The battery of a toy quadcopter must be out of a child's reach without a screwdriver, even under a 30 N pull, yet come out for each charge; this part closes its bay from below. Over the floor, the bay's walls end at z 5.8, and in front of y -14.7 at z 3.2, round a pocket 21.2 mm wide between y -16.3 and 16.3 and a tail 12.4 wide that ends at y 40.8; in front a ledge with its top at z 3, the floor of a room 12.4 wide for the power button, whose flange comes back to y -19.8, ends at y -17.8, and behind, at y 44.2, an M2 thread begins at z 7.3 above a face at z 5.6, with a 0.3 mm retaining washer under that face. The cell's underside is at z 4.3, on a 2 mm foam pad that this part carries, and the cell warms at 3 A in flight. The craft stands with z 0 on the floor, and 100,000 a year are made.

One screw is enough if the other end hooks in. A tongue 11.8 mm wide reaches 1.4 mm over the ledge in front. The screw sits in a lug behind, and the washer keeps it in the door, so that it isn't lost.

The door is a shallow ABS tub, injection moulded, with a 1 mm floor and a rim up to z 5.6. The cell thus stands 1.5 mm out of the open bay, which makes it easier to grip. The rim also stiffens the door against the pull. At 1.3 mm it is thicker than the floor, and it slants over 11 mm from the wide pocket into the narrow tail, because the door would fold at a sharp step there.

The floor's inner face is at z 3. That squeezes the 2 mm pad to 1.3 mm, which holds the cell still and leaves it room to swell. Ten slots under the cell and two long ones under the tail let heat out. The underside is at z 2, clear of the floor.

CAD program (FreeCAD, mm):

```python
"""Battery door."""

import math
import FreeCAD as App
import Part
from FreeCAD import Vector

DRAFT = 0.6  # degrees, injection mouldings
BAY_Z = 3  # inner face of the battery door
TRAY_Z = 10.3  # underside of the board tray
PLAY = 0.2  # between mouldings
CELL_W = 20
BAY_W, BAY_FRONT, BAY_REAR = CELL_W + 1.2, -16.3, 16.3
NOSE_W, NOSE_END, TAIL_END = 12.4, 27.2, 40.8  # narrow ends: the button's room in front, and the battery plug's behind
SILL_Y = -17.8  # where the floor under the button begins
DOOR_T, DOOR_RIM_T = 1, 1.3
DOOR_TONGUE_L, DOOR_TONGUE_T = 1.4, 1.3
DOOR_RIM_Y, DOOR_RIM_Z = -14.5, 5.6  # the door is a shallow tub, so the cell stands out of the open bay
DOOR_TAPER_L = 11  # its rim slants from the pocket into the tail, so that a pull doesn't fold the door there
DOOR_VENT_W, DOOR_VENT_L, DOOR_VENT_PITCH = 2.2, 7.5, (3.8, 22.5)
TAIL_VENT_Y, TAIL_VENT_L = 28, 18
DOOR_SCREW_Y, DOOR_LUG_W, DOOR_LUG_T = 44.2, 5.4, 1.2
KEEPER_T = 0.3
DOOR_SCREW_Z = DOOR_RIM_Z - KEEPER_T - DOOR_LUG_T
DOOR_SCREW = (2, 5, 3.5, 1.4)  # M2, captive


def lean(height, angle=DRAFT):
    """What a wall of that height gains by its draft."""
    return height * math.tan(math.radians(angle))


def lines(z, *points):
    """Straight edges through these points at the height z."""
    return Part.makePolygon([Vector(x, y, z) for x, y in points]).Edges


def arc(z, x, y, radius, start, end):
    return Part.makeCircle(radius, Vector(x, y, z), Vector(0, 0, 1), start, end)


def pocket_plan(z, grow):
    """The cell's pocket at the height z, grown all round, with the slant into the tail."""
    grow -= lean(TRAY_Z - z)
    wide, front, r = BAY_W / 2 + grow, BAY_FRONT - grow, 0.8 + grow
    # The slant's corners are set out at the door's rim.
    rim_grow = grow + lean(TRAY_Z - DOOR_RIM_Z)
    slant = math.atan((BAY_W - NOSE_W) / 2 / DOOR_TAPER_L)
    side = BAY_REAR + rim_grow * math.tan(slant / 2)
    narrow = NOSE_W / 2 - lean(TRAY_Z - DOOR_RIM_Z) + rim_grow * math.tan(math.pi / 4 - slant / 2)
    rear = BAY_REAR + DOOR_TAPER_L + rim_grow
    return Part.Wire(
        lines(z, (r - wide, front), (wide - r, front))
        + [arc(z, wide - r, front + r, r, 270, 360)]
        + lines(z, (wide, front + r), (wide, side), (narrow, rear), (-narrow, rear), (-wide, side), (-wide, front + r))
        + [arc(z, r - wide, front + r, r, 180, 270)]
    )


def ends_plan(z, grow):
    """The narrow rooms in front of the pocket and behind it at the height z, grown all round."""
    grow -= lean(TRAY_Z - z)
    half, front, rear = NOSE_W / 2 + grow, -NOSE_END - grow, TAIL_END - NOSE_W / 2
    return Part.Wire(
        lines(z, (-half, rear), (-half, front), (half, front), (half, rear))
        + [arc(z, 0, rear, half, 0, 180)]
    )


def bay_body(grow, z):
    """The door's inside, grown all round, from its rim down to the height z."""
    pocket, ends = (
        Part.makeLoft([plan(DOOR_RIM_Z, grow), plan(z, grow)], True, True)
        for plan in (pocket_plan, ends_plan)
    )
    return pocket.fuse(ends).removeSplitter()


def door_lug(z):
    """The lug round the door's screw, which runs into the tail's end wall."""
    r, front = DOOR_LUG_W / 2, TAIL_END - 0.5
    outline = Part.Wire(
        lines(z, (-r, DOOR_SCREW_Y), (-r, front), (r, front), (r, DOOR_SCREW_Y))
        + [arc(z, 0, DOOR_SCREW_Y, r, 0, 180)]
    )
    return Part.Face(outline).extrude(Vector(0, 0, DOOR_LUG_T))


def vent(x, y, length):
    """A slot through the door's floor, lengthwise."""
    z, r = BAY_Z - DOOR_T, DOOR_VENT_W / 2
    reach = length / 2 - r
    outline = Part.Wire(
        [arc(z, x, y + reach, r, 0, 180)]
        + lines(z, (x - r, y + reach), (x - r, y - reach))
        + [arc(z, x, y - reach, r, 180, 360)]
        + lines(z, (x + r, y - reach), (x + r, y + reach))
    )
    return Part.Face(outline).extrude(Vector(0, 0, DOOR_T))


def make_battery_door():
    """A tongue holds it in front, and a captive screw behind: the cell can't be reached without a screwdriver."""
    under = BAY_Z - DOOR_T
    profile = [(SILL_Y + PLAY, under), (SILL_Y + PLAY, BAY_Z), (DOOR_RIM_Y, BAY_Z), (DOOR_RIM_Y + 0.5, DOOR_RIM_Z),
               (DOOR_SCREW_Y, DOOR_RIM_Z), (DOOR_SCREW_Y, under)]
    side = Part.makePolygon([Vector(-BAY_W, y, z) for y, z in profile + profile[:1]])
    door = bay_body(DOOR_RIM_T, under).common(Part.Face(side).extrude(Vector(2 * BAY_W, 0, 0)))
    door = door.fuse(door_lug(DOOR_SCREW_Z)).removeSplitter()
    door = door.cut(bay_body(0, BAY_Z))

    pitch_x, pitch_y = DOOR_VENT_PITCH
    vents = [vent(i * pitch_x, y, DOOR_VENT_L) for i in range(-2, 3) for y in (-pitch_y / 2, pitch_y / 2)]
    vents += [vent(x, TAIL_VENT_Y, TAIL_VENT_L) for x in (-pitch_x / 2, pitch_x / 2)]
    door = door.cut(vents)

    door = door.cut(Part.makeCylinder((DOOR_SCREW[0] + PLAY) / 2, DOOR_RIM_Z - DOOR_SCREW_Z,
                                      Vector(0, DOOR_SCREW_Y, DOOR_SCREW_Z)))

    # The tongue lies on the floor of the button's room.
    tongue_w = NOSE_W - 3 * PLAY
    tongue = Part.makeBox(tongue_w, BAY_FRONT - SILL_Y + DOOR_TONGUE_L, DOOR_TONGUE_T,
                          Vector(-tongue_w / 2, SILL_Y - DOOR_TONGUE_L, BAY_Z))
    return door.fuse(tongue).removeSplitter()


result = make_battery_door()
Part.show(result)
```
